Six a year: small mounts on which a lift cord turns round, flat on top of a sliding rail.

Datum: the rail's top face, and the first of two M3 threads in its middle; the second is 12 mm along.
- The rail is 15 mm wide. Its neighbour slides past 3 mm away and carries the same mounts.
- The pulley is a grooved ball bearing, 3 x 12 x 4 mm, inner ring 5.3 mm across. It lies flat, centred on the first thread, with its groove 7 mm above the rail, level with the next pulley.
- The 1 mm cord goes half round it, on the side away from the second thread. Both runs then lead along the rail past that thread. Pull 78 N at stall.

The cord goes slack at times and must not jump off. There is 20 mm of height, and 15 mm along the rail behind the pulley.

The pulley pulls along the rail with 2 x 78 = 156 N, and a slack cord has to stay in its groove. I print the block in PLA on its sole, in 0.1 mm layers because the heights matter.

The sole is 34 x 14 x 4.5 mm, half a millimetre inside the rail on each side, except under the lip, where the block is as wide as the rail. A boss 5.2 mm across rises another 0.5 mm and carries only the inner ring, which puts the groove at 7 mm. One screw goes through bearing and boss. A second, 12 mm along, stops the block from turning.

Behind the pulley, where the cord wraps, a lip rises to 9.5 mm, above the bearing's top at 9. It follows the rim at 0.6 mm round the whole half turn. The cord is 1 mm thick and cannot get through there.

A flat lip 10 mm wide is not enough, as the rim is round: with 0.6 mm at the middle, the gap is already 1 mm at 2.3 mm to either side, and at the lip's ends it is 2.3 mm, so a slack cord can climb out. The lip is therefore hollowed to a radius of 6.6 mm about the first thread, carried forward until level with that thread, and 15 mm wide like the rail, which leaves 0.9 mm of wall at its ends. It keeps that width right down to the rail, so that it prints without an overhang, and the neighbour's mounts still pass 3 mm away.

The model, in CadQuery:

```python
"""Sheave block. A flat sheave turns on the boss; the lip behind it follows the rim and keeps the cord in the groove."""

import cadquery as cq

m3_clear = 3.4
rail = 15
slider_w = 14
block_pitch = 12
block_t = 4.5
lip_r = 6.6  # 0.6 outside the sheave's rim

block = (
    cq.Workplane("XY", origin=(5, 0, 0))
    .box(34, slider_w, block_t, centered=(True, True, False))
    .edges("|Z")
    .fillet(2)
)
block = block.union(
    cq.Workplane("XY", origin=(-12, 0, 0)).box(12, rail, block_t + 5, centered=(False, True, False))
)
block = block.cut(
    cq.Workplane("XY", origin=(0, 0, block_t)).circle(lip_r).extrude(5)
)  # the sheave's room, which leaves the lip round half of it
block = block.union(cq.Workplane("XY").circle(2.6).extrude(block_t + 0.5))
block = (
    block.faces(">Z")
    .workplane(origin=(0, 0, 0))
    .pushPoints([(0, 0), (block_pitch, 0)])
    .hole(m3_clear)
)

result = block
```
